- Cover for the side of a vacuum pump's middle casting. It closes a duct through which a fan blows cooling air.
- Datum: the 16 mm seat for its only screw, an M5 with a head 8.5 mm across and 5 high, at mid-length and mid-height. Distances are outward from the seat.
- Duct floor: 3.5 mm inward at the front, 4.7 at the rear. The duct needs about 10 mm. Only a rib along mid-height, 14 mm high, in which the seat is sunk, stands 2.0 mm out at the front and 0.8 at the rear.
- Two corner lugs, top and bottom, each 23 mm high and as long as the middle casting, have side faces 6.2 mm out at the front and 5.0 at the rear. Over their outer edges they measure 200.3 and 198.1 mm.
- Castings at both ends stand 64 mm apart and 206 mm high, with their sides 9 mm out. The front one reaches that far only at its corners, over 27 mm of height each; between them the air leaves the duct. The panel should lie flush with them.
- Top and bottom plates of the middle casting end at least 0.3 mm inward. Fillets of 1.6 mm join them to the lugs' outer edges.
- Load: a pushing hand. Castings reach about 65 °C.
- 6,000 a year, used on either side.

The panel is a light cover that must guide air, look flush and stay straight on a single screw. ABS, injection moulded, suits 6,000 a year and bears 65 °C.

It is a shallow tray, 206 × 63.4 mm, which leaves 0.3 mm to the casting at each end. The face is 2.5 mm thick, so its inside lies 6.5 mm out from the seat and the duct is 6.5 + 3.5 = 10 mm deep at the front. Over the narrow rib it is 6.5 − 2.0 = 4.5 mm.

Lips 9 mm deep run along the top and bottom edges. They reach over the corner lugs and fill the step beside the top and bottom plates. The castings at the ends keep the panel from turning about its screw: its corners meet them after 0.3 mm, a turn of 0.2°, before the lips touch the lugs. The lips lean 1 to 2° so that the part leaves the mould.

The lips' inner edges have a chamfer of 0.5 mm along their whole length. Left sharp, they would run about 0.09 mm into the fillets between lugs and plates, over the first 5 mm from the front. The chamfer leaves a gap of about 0.2 mm.

The screw sits in a boss that stands on the seat. Its head lies 6 mm deep, 1 mm below the face, on a 3 mm floor. The same recess hollows the boss to a wall of about 1.8 mm, which keeps a thick lump from sinking the show face.

The part in FreeCAD (millimetres):

```python
"""Side panel. Its show face lies on z = 0 and the screw's seat on z = -9; the lips curl round the middle casting's lugs."""

import math
import FreeCAD as App
import Part
from FreeCAD import Vector

WIDTH, HEIGHT, CORNER_R = 172, 206, 8
ADAPTOR_L = 64
PANEL_W, PANEL_T, PANEL_LIP, PANEL_SEAT, PANEL_SCREW_DEEP = ADAPTOR_L - 0.6, 2.5, 9, 77, 6


def panel_prism(half, z, r, length):
    """The panel's section drawn out along X, centred on x = 0, with its top corners rounded."""
    points = [(-half, -PANEL_LIP), (half, -PANEL_LIP), (half - 0.2, z), (0.2 - half, z)]
    outline = [Vector(-length / 2, y, h) for y, h in points]
    body = Part.Face(Part.makePolygon(outline + outline[:1])).extrude(Vector(length, 0, 0))
    corners = [e for e in body.Edges
               if abs(e.CenterOfMass.z - z) < 0.01 and abs(e.CenterOfMass.y) > half - 1]
    return body.makeFillet(r, corners)


def side_panel_room():
    return panel_prism(HEIGHT / 2 - PANEL_T + 0.15, -PANEL_T, CORNER_R - PANEL_T, 2 * PANEL_W)


boss = WIDTH / 2 - PANEL_SEAT
down = Vector(0, 0, -1)

cover = panel_prism(HEIGHT / 2, 0, CORNER_R, PANEL_W)
cover = cover.cut(side_panel_room())

# Chamfer on the lips' inner edges, to clear the fillets between lugs and plates
lip_edges = [e for e in cover.Edges
             if abs(e.CenterOfMass.z + PANEL_LIP) < 0.01
             and abs(abs(e.CenterOfMass.y) - (HEIGHT / 2 - PANEL_T + 0.15)) < 0.01]
cover = cover.makeChamfer(0.5, lip_edges)

# Screw boss, narrowing by 1.5 degrees toward its end
boss_l = boss - 1
boss_end_r = 13 / 2 - boss_l * math.tan(math.radians(1.5))
cover = cover.fuse(Part.makeCone(13 / 2, boss_end_r, boss_l, Vector(0, 0, -1), down))

# Room for the screw's head, then for its shank
cover = cover.cut(Part.makeCone(4.7, 4.5, PANEL_SCREW_DEEP, Vector(0, 0, 0), down))
cover = cover.cut(Part.makeCone(2.8, 2.7, boss - PANEL_SCREW_DEEP, Vector(0, 0, -PANEL_SCREW_DEEP), down))

result = cover.removeSplitter()
Part.show(result)
```
